When a toy robot sits down to spin, its whole weight, 3.1 N, rests through this upright shaft's assembly on a turning foot. Heights count from the underside of the gear case, whose nose is 7 mm across. The case has bearings from 0 to 10.5 and from 14.6 to 16.7 mm, and a driving gear is pressed on from 16.9 to 23.8. Below the case the foot runs loose from −8.0 to −1.2, with a recess 6.8 mm across above that, and a ratchet that turns it is pressed on from −13.9 to −8.2. The shaft turns at 70 rpm with up to 30 mN m, and the weight must not reach the gear. Bores follow the shaft, and those of ratchet and gear are moulded 0.03 mm under it; 200,000 a year.

The weight has to pass between foot and case without loading the pressed parts. A collar 6.4 mm across and 1.2 mm thick does this: it fills the foot's recess and runs against the nose. Its ring of about 19 mm² sees 3.1 / 19 = 0.16 MPa, which greased plastic bears easily.

The shaft is 4 mm across where it runs in the bearings and the foot. Both ends step down to 2.5 mm, so that ratchet and gear are each pressed against a shoulder and need no depth gauge. At 2.5 mm the torque gives 16 × 30 / (π × 2.5³) = 10 MPa. Smooth ends would grip by 0.03 mm only, which the spread of moulded bores can use up, so that ratchet or gear slips. Both ends therefore have a straight knurl, rolled on after heading, whose 16 ridges bring them to 2.6 mm across, while the bores stay at 2.47 mm. The ridges stand 0.05 mm proud. In the ratchet, where they are shorter at 4.7 mm, their flanks press with 30 / (1.275 × 16 × 0.05 × 4.7) = 6 MPa, which the plastic bears easily.

These steps suit cold heading from 4 mm wire. The ends are extruded down, and the collar is upset from about 3 mm of wire length. Turning would start from bar of over 6 mm and cut most of it away, 200,000 times a year. The whole shaft is 37.75 mm long, with chamfered ends.

The part in CadQuery (millimetres):

```python
"""Pedestal shaft, upright, with its lower end at z = 0, which is 13.9 mm below the underside of the gear case.

CONE_TOP and the names in _Y are heights above the floor on which the toy stands; the cone is the turning foot.
"""

import cadquery as cq

GAP = 0.1
CONE_TOP = 38.3
NOSE_Y = CONE_TOP + 2 * GAP
PEDESTAL_D, THRUST_D, THRUST_T = 4, 6.4, 1.2  # the shaft, and its collar, which carries the robot between cone and nose
RATCHET_Y = 24.6
RATCHET_L = 5.7
MODULE = 0.5
PINION = 12
WHEEL = 40
IDLER = 20
STAGES = 4
SHAFT_D = 2.5
KNURL_D, KNURL_RIDGES, KNURL_RIDGE_W, KNURL_END = 2.6, 16, 0.15, 0.5  # across the ridges; their count and width; smooth length left at each end of a knurl
STAGE_STEP = MODULE * (PINION + WHEEL) / 2
MOTOR_Y = 146
GEAR_Y = [MOTOR_Y - STAGE_STEP * (k + 1) for k in range(STAGES)]
CRANK_Y = GEAR_Y[-1] - STAGE_STEP
IDLER_Y = CRANK_Y - STAGE_STEP
CROWN_ROOT = 0.65
CROWN_T = 1.5
SPIN_CROWN_Y = IDLER_Y - MODULE * IDLER / 2 - CROWN_ROOT
SPIN_HUB_L = 5.5
SPIN_SHAFT_Y = RATCHET_Y


def shaft_profile(foot, *steps):
    """Radius and height of a shaft with chamfered ends. Each step: its diameter, and the height up to which it runs."""
    point, heights = 0.3, [foot, *(z for _, z in steps)]
    (r0, z0), *middle, (r1, z1) = [(d / 2, z) for (d, top), bottom in zip(steps, heights) for z in (bottom, top)]
    return [(0, z0), (r0 - point, z0), (r0, z0 + point), *middle, (r1, z1 - point), (r1 - point, z1), (0, z1)]


SPIN_HUB_Y = SPIN_CROWN_Y - CROWN_T - SPIN_HUB_L
PEDESTAL_STEPS = [(d, y - SPIN_SHAFT_Y) for d, y in ((SHAFT_D, RATCHET_Y + RATCHET_L), (PEDESTAL_D, NOSE_Y - THRUST_T), (THRUST_D, NOSE_Y), (PEDESTAL_D, SPIN_HUB_Y), (SHAFT_D, SPIN_CROWN_Y))]
points = shaft_profile(0, *PEDESTAL_STEPS)

part = cq.Workplane("XZ").polyline(points).close().revolve(360, (0, 0, 0), (0, 1, 0))
for foot, top in ((0, RATCHET_L), (SPIN_HUB_Y - SPIN_SHAFT_Y, SPIN_CROWN_Y - SPIN_SHAFT_Y)):  # straight knurls that bite into ratchet and gear
    bar = (
        cq.Workplane("XY")
        .workplane(offset=foot + KNURL_END)
        .rect(KNURL_D, KNURL_RIDGE_W)
        .extrude(top - foot - 2 * KNURL_END)
    )
    for k in range(KNURL_RIDGES // 2):  # each bar makes two ridges
        part = part.union(bar.rotate((0, 0, 0), (0, 0, 1), (k + 0.5) * 360 / KNURL_RIDGES))

result = part
```
